When a guide runner is drawn out of its rail, its loaded balls would fall from the open side. This part keeps one row in. Datum: the runner's middle, with x along the row and y outward from the guide's centreline, all at the height of the balls' centres.
- Nine 4 mm balls, 0.26 g each, centred at y 22.25; the row is 37 mm long.
- In the rail, the part runs in a groove 1.6 mm wide whose floor is at y 25.5. It must touch neither balls nor rail there.
- Plastic caps cover the runner's ends from x ±18 to ±24.5. Each has a bed in its outer face, 1 mm wide and 0.8 mm deep, from y 21 outward, and a rib to y 24.6 that begins at x ±19.5.
- A 1 mm wiper and a 1 mm plate follow, with holes at y 21.5; the plate's hole is 1 mm.
- Grease; 1,200 a year.

Between the balls' outermost point, y 24.25, and the groove's floor there is 1.25 mm. A round wire of 0.5 mm at y 24.85 leaves 0.35 mm to the balls, 0.4 mm to the floor and 0.55 mm on each side.

It only has to carry nine balls, about 0.023 N. They press it outward, away from the caps' ribs, so its hooks in the plates hold it. Over 51 mm between the plates it sags some 0.09 mm, so nothing thicker is needed. Stainless spring steel keeps it straight after handling.

At each end the wire turns inward at x ±24.2, inside the cap's bed, and then along x again at y 21.5. The tips reach x ±26.8, through wiper and plate, which lock it without a fastener of its own.

All four bends lie in one plane, so a simple bending jig makes it. Their inside radius is 0.75 mm, 1.5 times the wire.

The model, in FreeCAD:

```python
"""Ball retaining wire. Spring wire that keeps a loaded row of balls in its runner while that is out of the frame."""

import FreeCAD as App
import Part
from FreeCAD import Vector

RUNNER_L = 36
CAP_T = 6.5
WIRE_D, WIRE_R, WIRE_Y, HOOK_Y = 0.5, 1, 24.85, 21.5  # retaining wire outside each loaded row; its hooks stand in the wiper plates
WIPER_T = 1
PLATE_T = 1
HOOK_X, HOOK_END = RUNNER_L / 2 + CAP_T - WIRE_D / 2 - 0.05, RUNNER_L / 2 + CAP_T + WIPER_T + PLATE_T + 0.3

corners = [Vector(x, y, 0) for x, y in [(-HOOK_END, HOOK_Y), (-HOOK_X, HOOK_Y), (-HOOK_X, WIRE_Y), (HOOK_X, WIRE_Y), (HOOK_X, HOOK_Y), (HOOK_END, HOOK_Y)]]

# straight runs joined by an arc at each right-angled corner
edges = []
start = corners[0]
for before, corner, after in zip(corners, corners[1:], corners[2:]):
    u = (before - corner).normalize()
    v = (after - corner).normalize()
    arc_start = corner + u * WIRE_R
    arc_end = corner + v * WIRE_R
    centre = corner + (u + v) * WIRE_R
    arc_mid = centre - (u + v).normalize() * WIRE_R
    edges.append(Part.LineSegment(start, arc_start).toShape())
    edges.append(Part.Arc(arc_start, arc_mid, arc_end).toShape())
    start = arc_end
edges.append(Part.LineSegment(start, corners[-1]).toShape())
way = Part.Wire(edges)

profile = Part.Wire([Part.makeCircle(WIRE_D / 2, corners[0], Vector(1, 0, 0))])
wire = way.makePipeShell([profile], True, False)

result = wire
Part.show(result)
```
